A bench lathe for fishing rods stands on two equal beds laid end to end. Each bed carries feet that are screwed down or slid along it.

- Together they support a 2.1 m rod that starts 180 mm from one end. No piece may exceed 1.35 m, and the pair may weigh 5 kg.
- Feet are held by M3 nuts for slot 5, on the centre line and 30 mm to each side. Tongues 4.9 wide and 0.8 deep line the feet up. Screw ends reach 5.5 below the top.
- M4 nuts for slot 6 hold a housing to the back edge, 7.5 below the top. Steel connectors, 100 x 10 x 4, join the beds at that height along both edges.
- The bed lies flat on a bench, indoors, among epoxy drips. It must carry the protective earth, which an M4 screw and nut fix to the back edge's slot, 18 mm from the end that the rod's start is measured from.
- Load: a 0.5 kg rod and a head of about 1.4 kg.
- 80 a year.

The feet need continuous slots over the whole length, and milling those into 80 bars a year would be slow. I saw the bed from an extruded 6063-T6 profile and anodise it.

Two lengths of 1,200 mm leave 2,220 mm beyond the rod's start and stay under 1.35 m. The section is 120 x 15. Three top slots are 5.2 wide and 6.3 deep, so the 5.5 mm screw ends don't touch bottom. A 6 mm slot in each edge opens to 11 mm inside, which takes the 10 mm connectors.

Closed chambers with 2 mm walls take out the metal between and under the slots. The section is then about 695 mm², or 1.9 kg/m, and the pair weighs 4.5 kg. A solid bar would weigh 4.9 kg/m.

Anodising insulates, so the earth screw's seat and the ends of the edge slots are masked.

The model, in CadQuery:

```python
"""Bed. X runs along it from the end nearest the rod's start, Y = 0 is the centre line with the back edge at +Y, and Z = 0 is the underside: the top is at Z = BED_T."""

import cadquery as cq

BED_L = 1200  # the bed and its rail extension, of the same length, carry a 2.1 m rod
BED_W, BED_T, BED_WALL, BED_R = 120, 15, 2, 0.5
SLOT_PITCH = 30
SLOT_W, SLOT_LIP, SLOT_DEEP, SLOT_ROOM = 5.2, 1.8, 6.3, 9  # T-slot 5 for M3 slot nuts
EDGE_SLOT_W, EDGE_SLOT_ROOM = 6, 11  # T-slot 6 for M4 hammer nuts

half, room = BED_W / 2, SLOT_ROOM / 2
slots = (-SLOT_PITCH, 0, SLOT_PITCH)
mid_slot = (SLOT_DEEP + SLOT_LIP) / 2

bed = (
    cq.Workplane("YZ")
    .moveTo(0, BED_T / 2)
    .rect(BED_W, BED_T)
    .extrude(BED_L)
    .pushPoints([(y, BED_T) for y in slots])
    .rect(SLOT_W, 2 * SLOT_DEEP)
    .cutBlind(BED_L)
    .pushPoints([(y, BED_T - mid_slot) for y in slots])
    .rect(SLOT_ROOM, SLOT_DEEP - SLOT_LIP)
    .cutBlind(BED_L)
    .pushPoints([(y, (BED_T - SLOT_DEEP) / 2) for y in slots])  # chambers under the slots
    .rect(SLOT_ROOM, BED_T - SLOT_DEEP - 2 * BED_WALL)
    .cutBlind(BED_L)
    .pushPoints([(side * half, BED_T / 2) for side in (-1, 1)])
    .rect(2 * SLOT_DEEP, EDGE_SLOT_W)
    .cutBlind(BED_L)
    .pushPoints([(side * (half - mid_slot), BED_T / 2) for side in (-1, 1)])
    .rect(SLOT_DEEP - SLOT_LIP, EDGE_SLOT_ROOM)
    .cutBlind(BED_L)
)
for y0, y1 in ((room, SLOT_PITCH - room), (SLOT_PITCH + room, half - SLOT_DEEP)):  # chambers between the slots
    bed = (
        bed.pushPoints([(side * (y0 + y1) / 2, BED_T / 2) for side in (-1, 1)])
        .rect(y1 - y0 - 2 * BED_WALL, BED_T - 2 * BED_WALL)
        .cutBlind(BED_L)
    )

result = bed.edges("|X").fillet(BED_R)
```
